Two axes of a robot each need a spur wheel that takes the motor's pinion down by 24:86 onto the input of a reducer. The pinion has 24 hardened teeth of module 2, 20 degrees, thinned by 0.04 mm, and runs 110 mm from the wheel's axis. The reducer's hub offers a flat face 104 mm across with a spigot of 73.96 mm, 6 mm high, and six M6 threads on a 90 mm circle. From that face the oil-filled room is 19 mm deep, and it is 180 mm across except at the pinion. The wheel carries 36 Nm steadily and 90 Nm at peak, at up to 1,170 rpm; any play shows at the tool, and 3,000 are made a year.

The ratio and centre distance give 86 teeth of module 2: 172 mm pitch diameter and 176 mm over the tips, which leaves 2 mm to the wall. At peak the teeth carry 90 / 0.086 = 1,050 N on a face of 16 mm.

I use 42CrMo4 tempered to about 30 HRC before cutting. The teeth are hobbed last, on the finished bore, so no quench can distort them afterwards. They are thinned by 0.04 mm like the pinion's, for 0.08 mm of backlash in all.

The 74 mm bore centres the wheel on its spigot. Inside the rim the web is only 8 mm thick. M6 heads, 6 mm high, then end 2 mm below the rim's face and stay clear of the room's wall. Six 6.6 mm holes take the screws; at peak each has 90 / 0.045 / 6 = 330 N to hold by friction.

The model, in CadQuery:

```python
"""Main wheel."""

import math
import cadquery as cq

CLEARANCE = {3: 3.4, 4: 4.5, 5: 5.5, 6: 6.6, 8: 9, 10: 11, 12: 13.5}


def polar(radius, angle):
    return radius * math.cos(math.radians(angle)), radius * math.sin(math.radians(angle))


MAIN_MODULE = 2
MAIN_WHEEL_TEETH = 86
BACKLASH = 0.04  # off each gear: 0.05 of lost motion at full reach


def flank(module, teeth, radius, backlash):
    """Half the angle of a 20 degree involute tooth at a radius."""
    pitch, pressure = module * teeth / 2, math.radians(20)
    there = math.acos(min(1, pitch * math.cos(pressure) / radius))
    return math.degrees((math.pi * module / 2 - backlash) / (2 * pitch) + math.tan(pressure) - pressure - math.tan(there) + there)


def tooth_gaps(module, teeth, z0, z1):
    """The gaps of a spur gear that has a tooth on +x."""
    pitch, half = module * teeth / 2, 180 / teeth
    root, foot = pitch - 1.25 * module, pitch - 0.85 * module
    side = [(r, half - flank(module, teeth, r, BACKLASH)) for r in (foot, pitch, pitch + 1.1 * module)]
    right = [polar(r, -a) for r, a in side]
    left = [polar(r, a) for r, a in side]
    gap = (
        cq.Workplane("XY", origin=(0, 0, z0))
        .moveTo(*polar(root, -0.6 * side[0][1]))
        .lineTo(*right[0])
        .threePointArc(right[1], right[2])
        .lineTo(*left[2])
        .threePointArc(left[1], left[0])
        .lineTo(*polar(root, 0.6 * side[0][1]))
        .close()
        .extrude(z1 - z0)
        .val()
    )
    return cq.Workplane("XY").polarArray(0, half, 360, teeth).eachpoint(lambda loc: gap.moved(loc))


def tip(module, teeth):
    return module * (teeth + 2) / 2


MAIN_WHEEL_FACE, MAIN_WHEEL_WEB, MAIN_WHEEL_BORE = 16, 8, 74
MAIN_WHEEL_SCREW, MAIN_WHEEL_SCREW_R, MAIN_WHEEL_SCREWS = 6, 45, 6
MAIN_WHEEL_R = tip(MAIN_MODULE, MAIN_WHEEL_TEETH)
MAIN_WHEEL_PROFILE = [
    (MAIN_WHEEL_BORE / 2 + 0.5, 0),
    (MAIN_WHEEL_R - 0.5, 0),
    (MAIN_WHEEL_R, 0.5),
    (MAIN_WHEEL_R, MAIN_WHEEL_FACE - 0.5),
    (MAIN_WHEEL_R - 0.5, MAIN_WHEEL_FACE),
    (72, MAIN_WHEEL_FACE),
    (68, MAIN_WHEEL_WEB),
    (MAIN_WHEEL_BORE / 2, MAIN_WHEEL_WEB),
    (MAIN_WHEEL_BORE / 2, 0.5),
]

result = (
    cq.Workplane("XZ")
    .polyline(MAIN_WHEEL_PROFILE)
    .close()
    .revolve(360, (0, 0, 0), (0, 1, 0))
    .copyWorkplane(cq.Workplane("XY", origin=(0, 0, MAIN_WHEEL_WEB)))
    .polarArray(MAIN_WHEEL_SCREW_R, 0, 360, MAIN_WHEEL_SCREWS)
    .hole(CLEARANCE[MAIN_WHEEL_SCREW], MAIN_WHEEL_WEB)
    .cut(tooth_gaps(MAIN_MODULE, MAIN_WHEEL_TEETH, 0, MAIN_WHEEL_FACE))
)
```
